In a thermal camera's gimbal, one link joins the rotating face of the roll motor to the back of the tilt motor; put the origin at the centre of that face, z forward along the roll axis and x sideways. The face has an 8.92 mm spigot, 1.7 mm high, and three M2 threads at 9.5 mm radius and 0, ±115° from x; the tilt motor is 34 mm across, its back lies in the plane x = -38 with its axis at z = 40, and it has three M2 threads at 15 mm radius and 0, ±115° from forward, and a 12 mm magnet projecting 1.2 mm. Five fine wires come out of the roll shaft and must be soldered to the tilt motor's board after it is mounted, while the camera's back swings within 30 mm of the tilt axis and loads the link with 4.5 N at 3 g. A self-adhesive cap, 21.8 mm across and 0.5 mm thick, then shuts the way to the board and lies flush. Yearly need: 3,000.

The loads are small; stiffness and a safe path for the wires shape this link. It is an elbow in die-cast A380, with the die opening along the diagonal so that both legs release without slides.

The section is 15 mm wide and 7 mm deep. A channel in its inner side, 8 mm wide and 5.2 mm deep, takes the wires and leaves a 1.8 mm floor between two stiff walls. A 45° knee eases the wires round the corner.

Screw heads sink into 5 mm counterbores over 2.5 mm of metal, so they stay out of the camera's way. A 9 mm hole takes the spigot.

Behind the tilt motor the hub is hollowed in a cone, which clears the magnet. A 19 mm window opens it from outside, so a soldering iron reaches the board with the motor in place.

CAD program (CadQuery, mm):

```python
"""Thermal yoke. The origin and x are the brief's, but z points back into the roll motor, so forward is -z."""

import math
import cadquery as cq


def slope(degrees):
    return math.tan(math.radians(degrees))


def polar(radius, *angles):
    return [(radius * math.cos(math.radians(a)), radius * math.sin(math.radians(a))) for a in angles]


UNIT_D = 34
UNIT_ROOM_D = 26
SPIGOT_D = 9
UNIT_SCREW_ANGLES = (0, 115, 245)  # uneven, so that each motor fits only one way round
HOUSING_SCREWS, ROTOR_SCREWS, FLANGE_T = polar(15, *UNIT_SCREW_ANGLES), polar(9.5, *UNIT_SCREW_ANGLES), 2.5
HUB_WINDOW_D, HUB_CAP_D, HUB_CAP_T = 19, 22, 0.5  # a unit's pads are soldered through the window, and the cap shuts it
LINK_T = 7
LINK_W = 15
CHANNEL_W = 8
CHANNEL_DEPTH = 5.2
LINK_BEVEL_X = 14.2  # land for the gate
REACH, DROP, KNEE = 38, 40, 7


def elbow_path(depth, start=0):
    """Corners (x, z) of an elbow link, at a depth under its hollow side."""
    mitre = depth * slope(22.5)
    return [
        (start, depth - LINK_T),
        (KNEE - REACH - mitre, depth - LINK_T),
        (-REACH - depth, mitre - LINK_T - KNEE),
        (-REACH - depth, -DROP),
    ]


def swept(inner, outer, inner_w, outer_w):
    sections = [
        cq.Wire.makePolygon(
            [(x0, -inner_w / 2, z0), (x0, inner_w / 2, z0), (x1, outer_w / 2, z1), (x1, -outer_w / 2, z1)],
            close=True,
        )
        for (x0, z0), (x1, z1) in zip(inner, outer)
    ]
    return cq.Workplane(obj=cq.Solid.makeLoft(sections, True))


def screw_holes(plane, spots):
    """Screw holes with flat seats for the heads, from the outer side of a flange."""
    heads = plane.workplane(offset=-LINK_T).pushPoints(spots).circle(5 / 2).extrude(LINK_T - FLANGE_T)
    shanks = plane.workplane(offset=-FLANGE_T - 0.3).pushPoints(spots).circle(2.2 / 2).extrude(FLANGE_T + 0.8)
    return heads.union(shanks)


end_centre = (-REACH, 0, -DROP)
roll_end = cq.Workplane("XY")
elbow_end = cq.Workplane(cq.Plane(origin=end_centre, xDir=(0, 0, -1), normal=(1, 0, 0)))

arm = cq.Workplane("XY").circle(UNIT_D / 2 - 1).extrude(-LINK_T)
bevel = (
    cq.Workplane("XZ")
    .polyline([(LINK_BEVEL_X, 0), (LINK_BEVEL_X + 3, -3), (LINK_BEVEL_X + 3, 0)])
    .close()
    .extrude(10, both=True)
)
arm = arm.cut(bevel)

flange = (
    cq.Workplane("XZ", origin=end_centre)
    .polyline([(-LINK_T, 0), (-LINK_T, UNIT_D / 2 - 5), (-FLANGE_T, UNIT_D / 2), (0, UNIT_D / 2), (0, 0)])
    .close()
    .revolve(360, (0, 0, 0), (1, 0, 0))
)
arm = arm.union(flange)
arm = arm.union(swept(elbow_path(0), elbow_path(LINK_T), LINK_W, LINK_W - 2.5))
arm = arm.cut(swept(elbow_path(0, start=6), elbow_path(CHANNEL_DEPTH), CHANNEL_W, CHANNEL_W - 0.8))

pocket_r = UNIT_ROOM_D / 2 - 1
pocket = (
    cq.Workplane("XZ", origin=end_centre)
    .polyline([(-CHANNEL_DEPTH, 0), (-CHANNEL_DEPTH, pocket_r - 1.1 * CHANNEL_DEPTH), (0, pocket_r), (0, 0)])
    .close()
    .revolve(360, (0, 0, 0), (1, 0, 0))
)
arm = arm.cut(pocket)

spigot = (
    cq.Workplane("XZ")
    .polyline([(0, 0.3), (SPIGOT_D / 2, 0.3), (SPIGOT_D / 2, -2.2), (0, -2.2 - 0.3 * SPIGOT_D)])
    .close()
    .revolve(360, (0, 0, 0), (0, 1, 0))
)
arm = arm.cut(spigot)
arm = arm.cut(screw_holes(roll_end, ROTOR_SCREWS))
arm = arm.cut(screw_holes(elbow_end, HOUSING_SCREWS))
for d, depth in ((HUB_CAP_D, HUB_CAP_T), (HUB_WINDOW_D, CHANNEL_DEPTH)):
    arm = arm.cut(elbow_end.workplane(offset=-LINK_T).circle(d / 2).extrude(depth))

result = arm
```
